The tool of a labelling robot carries its label pads on horizontal rods. Each rod is held in the middle and has one pad holder on either side.

From the rod's middle:

- The centre block grips it from 0 to 17 mm each way, in a 14.03 mm reamed bore, with an M5 set screw.
- Each holder is 22 mm wide, has a slit 14.03 mm bore and is clamped at 84 mm. Later tools may set it as far out as 135 mm.
- Each pad pushes back with up to 48 N, square to the rod and 20 mm off its axis, both pads to the same side.
- With the holders at 84 mm, the pads should not give way by more than 0.1 mm through the rod's bending.
- The tool hangs at the end of a fast arm, so every gram counts.
- 80 rods a year.

Both bores ask for a 14 mm rod that slides and then clamps, so I use drawn aluminium tube of that size, in 6061-T6, cut and faced on the lathe, chamfered and anodised. The outside needs no machining, provided the tube is ordered to h9, 13.957 to 14 mm: common drawn tube can be thicker than 14.03 mm and would not enter the bores.

The free length from block to pad is 84 − 17 = 67 mm. With a 10 mm bore the tube has I = 1,395 mm⁴, so 48 N bends it by 48 × 67³ / (3 × 70,000 × 1,395) = 0.05 mm, half of what is allowed. The stress is 16 MPa.

Each tube weighs 61 g, where a solid rod would weigh 125 g. The 2 mm wall still stands up to the holders' clamps.

The pads also twist the rod, which adds 0.02 mm at each pad. The set screw must hold both: 2 × 48 × 20 = 1,920 N mm, or 1.9 N m. Nipping it is not enough, so it is tightened to 1 N m. It then presses with about 1,500 N and, with a friction of 0.15 at its tip and at the bore, holds 2 × 0.15 × 1,500 × 7 = 3,150 N mm. Round its 3.5 mm flat point that shears the wall with 68 MPa, which 6061-T6 bears.

The length is 302 mm. A holder set at 135 mm ends at 146 mm, which leaves 5 mm of rod outside it.

The part in CadQuery (millimetres):

```python
"""Cross rod, lying along z from one end at z = 0; its middle is at z = 151."""

import cadquery as cq

ROD_D = 14
CROSS_ROD_L = 302
ROD_BORE = 10

result = (
    cq.Workplane("XY")
    .circle(ROD_D / 2)
    .extrude(CROSS_ROD_L)
    .edges("%CIRCLE")
    .chamfer(0.5)
    .faces(">Z")
    .workplane(origin=(0, 0, CROSS_ROD_L))
    .hole(ROD_BORE)
)
```
